- Closes the gap between a pool cleaner and the floor behind its inlet, and rides over whatever it meets. The cleaner also spins on the spot, so obstacles come from behind as well.
- Datum: hinge axis, middle of the flap; sizes in mm.
- Hinge: a bead of 5 diameter, 53 long, on a swinging link. It has collars 7.4 across, from 10 to 12 off the middle on both sides. The link's plate, 1.8 thick, rises from the bead, leaning 21 degrees inboard.
- The floor lies 23.2 below the hinge.
- The flap must lift freely by 46 degrees.
- Neighbouring flaps follow at 53.5.
- It drops by its own weight in water, and slides on tile and rough plaster.
- 160,000 a year.

It has to sink, slide and snap on to a bead. Acetal, at 1.4 times the density of water, does all three and wears slowly.

The flap is a curved strip 2.2 mm thick. From the hinge it sweeps down to the floor, which it touches 23.5 mm behind the hinge. From there it curls up through 90 degrees at a radius of 19 mm. A ridge met while backing or spinning therefore slides under the curl and lifts the flap instead of catching an edge.

Two knuckles about 14 mm wide hold the bead, one at each end. Their bore is 5.4 mm, their wall 1.5 mm, and their mouth 4.4 mm wide, so the 5 mm bead snaps in and stays. By the outer ends, draft takes 0.25 mm off the wall and the strip and opens the bore and the mouth by as much, which still leaves the bead 0.35 mm to snap past. The middle is cut clear of the link's collars, which then locate the flap sideways.

A slot 21.6 by 2.5 mm lets water through the curl. The width of 53 mm leaves 0.5 mm to the next flap.

The part in build123d (millimetres):

```python
"""Rear skirt flap."""

import math
from build123d import *

UP = (0, 0, 1)
LEFT = (1, 0, 0)
BACK = (0, 1, 0)
DRAFT = 0.6
LEAN = math.tan(math.radians(DRAFT))
SPLIT = 95
FLOOR_Z = -43
SKIRT_W = 53
SKIRT_T = 2.2
BEAD_D, CHANNEL_D, CHANNEL_Y = 5, 5.4, 21
CHANNEL_Z = FLOOR_Z - CHANNEL_D / 2
LINK_L = 28
LINK_ANGLE = 21
KNUCKLE_Y = CHANNEL_Y + LINK_L * math.sin(math.radians(LINK_ANGLE))
KNUCKLE_H = SPLIT + CHANNEL_Z - LINK_L * math.cos(math.radians(LINK_ANGLE))
KNUCKLE_W, KNUCKLE_WALL, KNUCKLE_MOUTH, MOUTH_ANGLE = 14, 1.5, 4.4, 7
REAR_SOLE = (54.5, 19, 90, 186)
CURL_R, CURL_END, WINDOW_RISE = 11, 130, 50
ROLLER_Y, ROLLER_H = 70.1, 17.8  # for the front flap only, which carries a roller
ROLLER_D = 13
TRUNNION_D, SEAT_NECK, SEAT_WAY, SEAT_LIFT, SEAT_SLIT = 4, 3.4, 105, 4.6, 1.2


def corners(points):
    """A closed wire through points (Vector, radius); each corner with a radius is rounded."""
    ends = []
    for (before, _), (at, radius), (after, _) in zip(points[-1:] + points[:-1], points, points[1:] + points[:1]):
        a, b = (before - at).normalized(), (after - at).normalized()
        half = math.radians(a.get_angle(b)) / 2
        reach = radius / math.tan(half)
        ends.append((at + a * reach, at + (a + b).normalized() * radius * (1 / math.sin(half) - 1), at + b * reach) if radius else (at,))
    edges = []
    for end, following in zip(ends, ends[1:] + ends[:1]):
        if len(end) == 3:
            edges.append(Edge.make_three_point_arc(*end))
        edges.append(Edge.make_line(end[-1], following[0]))
    return Wire(edges)


def face(points):
    """A face on XY from points (u, v) or (u, v, corner radius)."""
    flat = Face(corners([(Vector(*p[:2]), p[2] if len(p) > 2 else 0) for p in points]))
    return flat if flat.normal_at().Z > 0 else -flat


class Outline(BaseSketchObject):
    """A polygon with rounded corners."""

    def __init__(self, *points, mode=Mode.ADD):
        super().__init__(face(points), mode=mode)


def span(u0, u1, v0, v1, radius=0):
    """The corners of a rectangle."""
    return (u0, v0, radius), (u1, v0, radius), (u1, v1, radius), (u0, v1, radius)


def polar(radius, degrees, centre=(0, 0)):
    return centre[0] + radius * math.cos(math.radians(degrees)), centre[1] + radius * math.sin(math.radians(degrees))


def taper(way, depth, angle=DRAFT, both=False, mode=Mode.ADD):
    """Extrudes the last sketch with draft: it narrows along the way, or widens if the angle is negative."""
    way, solids = Vector(way), []
    for prism in extrude(amount=depth, dir=way, mode=Mode.PRIVATE).solids():
        faces = prism.faces().sort_by(Axis((0, 0, 0), way))
        start = Plane(faces[0].center(), z_dir=way)
        solids.append(prism.draft([f for f in faces if abs(f.normal_at().dot(way)) < 0.5], start, angle))
        if both:
            solids.append(solids[-1].mirror(start))
    add(solids, mode=mode)


def across(x, y=0, z=0):
    """The plane whose normal runs along x, as the hinge does, with u = y and v = z."""
    return Plane((x, y, z), x_dir=BACK, z_dir=LEFT)


def plate(outline, x0, x1, way, flat=None):
    """An upright plate from x0 to x1 at z = 0, thinner toward UP or DOWN; the face at x = flat keeps upright."""
    lean = [0 if x == flat else sign * way[2] * LEAN for x, sign in ((x0, 1), (x1, -1))]
    low, high = outline.bounding_box().min.Y - 1, outline.bounding_box().max.Y + 1
    wedge = Plane.XZ.offset(-200) * face([(x + k * z, z) for x, k, z in ((x0, lean[0], low), (x1, lean[1], low), (x1, lean[1], high), (x0, lean[0], high))])
    return Solid.extrude(across(x0 - 2) * outline, (x1 - x0 + 4, 0, 0)) & Solid.extrude(wedge, (0, -400, 0))


def bow(centre, radius, start, end, thick=SKIRT_T):
    """A strip along an arc, with that radius outside."""
    arc = lambda r: Edge.make_three_point_arc(*(polar(r, a, centre) for a in (start, (start + end) / 2, end)))
    outer, inner = arc(radius), arc(radius - thick)
    return Face(Wire([outer, Edge.make_line(outer @ 1, inner @ 1), inner, Edge.make_line(inner @ 0, outer @ 0)]))


def sole_arcs(sole):
    """The two arcs of a flap, about its hinge: the centre and radius of its heel, and of its sole."""
    y, radius = sole[0] - KNUCKLE_Y, sole[1]
    return [((y, r - KNUCKLE_H), r) for r in (y + SKIRT_T / 2, radius)]


ROLLER_AT = (ROLLER_Y - KNUCKLE_Y, ROLLER_H - KNUCKLE_H)
FLAP_MIDDLE = SKIRT_W / 2 - KNUCKLE_W - 0.2


def flap_side(sole, rise, knuckle=False, curl=False, cheek=False):
    """The side view of a flap, about its hinge. The options curl and cheek are for the front flap, which carries a roller; this one uses neither."""
    heel, (sole_at, sole_r) = sole_arcs(sole)
    curl_at = polar(sole_r - CURL_R, 270 + rise, sole_at)
    with BuildSketch() as side:
        if cheek:
            with Locations(curl_at):
                Circle(CURL_R - 1)
            Outline(polar(CURL_R - 1, 180, curl_at), polar(heel[1] - 1, 254, heel[0]), *(polar(sole_r - 1, 270 + rise * k / 5, sole_at) for k in range(6)))
            # The roller goes in under the curl and down into its seat, where an obstacle can't push it out. A slit lets the curl spring
            turn, neck = polar(SEAT_LIFT, SEAT_WAY, ROLLER_AT), SEAT_NECK / 2
            Outline(*span(0, turn[0], turn[1] - TRUNNION_D / 2 - 0.2, 2 * CURL_R), mode=Mode.SUBTRACT)
            with Locations(Location(ROLLER_AT, SEAT_WAY)):
                Circle(TRUNNION_D / 2 + 0.15, mode=Mode.SUBTRACT)
                Outline((0, -neck), (1.6, -neck), (SEAT_LIFT, -neck - 1.6), (2 * CURL_R, -neck - 1.6), (2 * CURL_R, neck + 1.6), (SEAT_LIFT, neck + 1.6), (1.6, neck), (0, neck), mode=Mode.SUBTRACT)
                Outline(*span(-CURL_R / 2, 0, -SEAT_SLIT / 2, SEAT_SLIT / 2), mode=Mode.SUBTRACT)
            add(bow(sole_at, sole_r - SKIRT_T / 2, 285, 270 + rise, SEAT_SLIT + SKIRT_T / 2), mode=Mode.SUBTRACT)
        add([bow(*heel, sole[3], 270), bow(sole_at, sole_r, 270, 270 + rise)], clean=True)
        if curl:
            add(bow(curl_at, CURL_R, rise - 90, CURL_END))
        if knuckle:
            Circle(CHANNEL_D / 2 + KNUCKLE_WALL)
            with PolarLocations(0, 1, 90 + MOUTH_ANGLE):
                mouth = KNUCKLE_MOUTH / 2
                Outline((0, -mouth), (1.8, -mouth), (5, -mouth - 3.4), (5, mouth + 3.4), (1.8, mouth), (0, mouth), mode=Mode.SUBTRACT)
        Circle(CHANNEL_D / 2, mode=Mode.SUBTRACT)
    return side.faces().sort_by(SortBy.AREA)[-1]


sole = REAR_SOLE
curl = False

rise = sole[2]
with BuildPart() as part:
    with BuildSketch(Plane.YZ):
        add(flap_side(sole, WINDOW_RISE if curl else rise))
        if curl:
            with Locations(ROLLER_AT):
                Circle(ROLLER_D / 2 + 0.5, mode=Mode.SUBTRACT)
    extrude(amount=FLAP_MIDDLE + 1)
    # room for the link's collars
    with BuildSketch(Plane.YZ.offset(FLAP_MIDDLE + 1)):
        Circle(BEAD_D / 2 + 1.5)
    extrude(amount=-3.7, mode=Mode.SUBTRACT)
    add(plate(flap_side(sole, rise, True, curl, curl), FLAP_MIDDLE, FLAP_MIDDLE + SKIRT_T, UP, flat=FLAP_MIDDLE + SKIRT_T))
    with BuildSketch(Plane.YZ.offset(FLAP_MIDDLE + SKIRT_T)):
        add(flap_side(sole, rise, True, curl))
    taper(LEFT, SKIRT_W / 2 - FLAP_MIDDLE - SKIRT_T)
    mirror(about=Plane.YZ)
    if not curl:
        # a slot that lets water in
        with BuildSketch():
            with Locations((0, sole[0] - KNUCKLE_Y + 9)):
                SlotOverall(2 * FLAP_MIDDLE - 3, 2.5)
        extrude(amount=-KNUCKLE_H, mode=Mode.SUBTRACT)

result = part.part
```
